In a toy spider an eccentric rocks a link that moves eight legs. This part joins the two: it must act as a solid connection up to about 12 mN m at the link, twice what the legs need, and yield beyond that when a child holds a leg, by up to 15°.

Take the link's pivot as datum, with heights from the link's upper face. A round hub, 7.5 mm across, surrounds the pivot. Two 1.6 mm pegs stand 5.2 mm from the pivot toward the eccentric, each 2.98 mm off the centre line. Hub and pegs are 2.0 mm high, and a fixed part passes over them at 2.15 mm. The eccentric is a 7.5 mm disc that circles with 1.25 mm throw about a point 12 mm from the pivot. It runs at 150 rpm. Quantity: 200,000 a year.

Solid first and soft later calls for a preloaded spring. A hairpin of 0.7 mm spring wire does it in one piece: 1.5 turns round the hub and two parallel legs that straddle the disc with a gap of 7.55 mm.

It is wound 18° further than it sits, so the legs press on the pegs with an estimated 2.4 N. Until the disc overcomes that, nothing moves: 2.4 N × 5.2 mm = 12.5 mN m. At rest the coil's far side bends at about 2.4 × 9.3 / 0.0337 = 660 MPa, which leaves spring wire room for the extra 15°.

The legs are 14.5 mm long, because the disc's centre comes as far out as 13.25 mm. The turns lie almost touching, and the whole spring is 1.8 mm high, under the 2.15 mm ceiling. It is formed on a wire bender and needs no fastening: the hub and the pegs hold it.

CAD program (build123d, mm):

```python
"""Yoke spring. Its legs lie preloaded on the link's pegs and straddle the eccentric. If a leg of the spider is held or forced, they spread.
Drawn as it sits on the link, not as it is wound. The z axis is the link's pivot, z = 0 is the middle of the lower leg's wire,
0.35 above the link's upper face, and the legs point along -y, toward the eccentric."""

from build123d import *

PIVOT_PLAY = 0.1
ECCENTRIC_D = 7.5
YOKE_WIRE = 0.7
YOKE_TURNS = 1.5
YOKE_PITCH = 0.72
YOKE_LEG = 14.5
YOKE_R = (ECCENTRIC_D + PIVOT_PLAY / 2 + YOKE_WIRE) / 2

with BuildPart() as part:
    with BuildLine():
        coil = Helix(YOKE_PITCH, YOKE_TURNS * YOKE_PITCH, YOKE_R)
    with BuildSketch(Plane(coil @ 0, z_dir=(0, -1, 0))):
        Circle(YOKE_WIRE / 2)
    sweep(is_frenet=True)
    for end in (0, 1):
        add(Solid.make_cylinder(YOKE_WIRE / 2, YOKE_LEG, Plane(coil @ end, z_dir=(0, -1, 0))))

result = part.part
```
